- Bridges the space over one sprung drive wheel of a mobile robot, and takes the suspension's upward push.
- Datum: robot's centre; x outward, y along the robot; heights from this part's underside, mm.
- Two columns, 19 square, at (176, ±110), run past it; M5 threads in their inner faces at heights 25 and 41.
- A suspension post ends under it at (111.8, 90), with M6 threads at y = 82 and 98. On the robot's other side the post stands at y = 90 too.
- From below: springs at (151.7, ±70), up to 87 N each, on seats with M4 screws; an M6 bump stop at (151.7, 0), 740 N in a shock.
- On top: motor controller, M4 at (179, ±66); pillars, M4 at (108, ±64) and (188, ±80).
- Cables rise at (120, ±45) through grommets for 22 mm holes.
- Battery housing reaches x = 92. Indoors; 200 a year.

The bump stop decides the thickness: 740 N in the middle of a 200 mm span. Taken as simply supported, that is 37 N m on a plate 100 mm wide with a 6.6 mm hole, or about 105 MPa in 4.76 mm mild steel. The same thickness holds the M4 threads.

It is laser-cut, then two lips 50 mm high are folded up. They lie against the columns' inner faces and take two M5 screws each, so the load goes into the columns in shear and the ends are held against tilting. The lips run only from x = 146 outward. Inboard the plate stays flat and widens into ears that cover the suspension post, with reliefs between ears and folds.

The post's holes are cut at both ends, although each side uses one pair. Turned by half a turn, the same piece then fits the other side of the robot. Zinc plating follows the tapping.

CAD program (CadQuery, mm):

```python
"""Shelf. Spans two uprights and the rail post over a wheel: takes the springs and the bump stop, and carries the servo drive."""

import cadquery as cq

CHASSIS_T = 4.76
CARRIER_T = 12.7
CLEAR = {2: 2.4, 3: 3.4, 4: 4.5, 5: 5.5, 6: 6.6, 8: 9, 10: 11}
SIDES = (1, -1)  # the part's two ends, along y
UPRIGHT_W, UPRIGHT_X, UPRIGHT_Y = 19.05, 176, 110
SHELF_X = (96, 196)
SHELF_LIP = 50
SHELF_SCREWS = (25, 41)
SHELF_EAR = (140, 108)
SHELF_RELIEF = 6
SHELF_WAYS, GROMMET_D = [(120, -45), (120, 45)], 22
SERVO_X = 179
SERVO_SCREW_Y = 66
SHELF_PILLAR_X = 157
DRIVE_X = 158
CARRIER_X = DRIVE_X - CARRIER_T / 2
CARRIAGE = (61.4, 47, 24)
RAIL_X = DRIVE_X - CARRIER_T - CARRIAGE[2]
RAIL_Y = 90
RAIL_POST, RAIL_POST_PITCH = (19.05, 31.75), 16
RAIL_POST_X = RAIL_X - RAIL_POST[0] / 2
SPRING_Y = 70
BOARDS = {  # mounting holes
    "Safety board": dict(holes=[(s * x, y) for s in SIDES for x, y in ((64, -49), (80, 31))]),
}

RAIL_POST_BOLTS = [(RAIL_POST_X, RAIL_Y + s * RAIL_POST_PITCH / 2) for s in SIDES]
SHELF_PILLARS = [(SHELF_PILLAR_X + y, x) for x, y in BOARDS["Safety board"]["holes"]]
SHELF_THREADS = [(x, s * y) for x, y in ((CARRIER_X, SPRING_Y), (SERVO_X, SERVO_SCREW_Y)) for s in SIDES] + SHELF_PILLARS

end, (inner, outer), (ear_x, ear_y) = UPRIGHT_Y - UPRIGHT_W / 2, SHELF_X, SHELF_EAR
lip = ear_x + SHELF_RELIEF
t = CHASSIS_T

# Bent sheet: the inside radius is t
channel = (
    cq.Workplane("YZ", origin=(lip, 0, 0))
    .moveTo(-end, SHELF_LIP)
    .lineTo(-end, 2 * t)
    .tangentArcPoint((2 * t, -2 * t))
    .lineTo(end - 2 * t, 0)
    .tangentArcPoint((2 * t, 2 * t))
    .lineTo(end, SHELF_LIP)
    .lineTo(end - t, SHELF_LIP)
    .lineTo(end - t, 2 * t)
    .tangentArcPoint((-t, -t))
    .lineTo(-end + 2 * t, t)
    .tangentArcPoint((-t, t))
    .lineTo(-end + t, SHELF_LIP)
    .close()
    .extrude(outer - lip)
    .faces(">Z")
    .edges("|Y")
    .fillet(6)
)

ears = (
    cq.Workplane("XY", origin=(inner, 0, 0))
    .box(ear_x - inner, 2 * ear_y, t, centered=(False, True, False))
    .edges("|Z")
    .fillet(6)
)
web = cq.Workplane("XY", origin=(inner, 0, 0)).box(
    lip - inner, 2 * end - 5 * t, t, centered=(False, True, False)
)

shelf = (
    channel.union(ears.union(web))
    # Upright screws, through both lips
    .copyWorkplane(cq.Workplane("XZ", origin=(UPRIGHT_X, -end, 0)))
    .pushPoints([(0, z) for z in SHELF_SCREWS])
    .hole(CLEAR[5])
    # Holes down through the sheet
    .copyWorkplane(cq.Workplane("XY", origin=(0, 0, t)))
    .pushPoints([(CARRIER_X, 0)] + [(x, s * y) for x, y in RAIL_POST_BOLTS for s in SIDES])
    .hole(CLEAR[6])
    .pushPoints(SHELF_THREADS)
    .hole(4)
    .pushPoints(SHELF_WAYS)
    .hole(GROMMET_D)
)

result = shelf
```
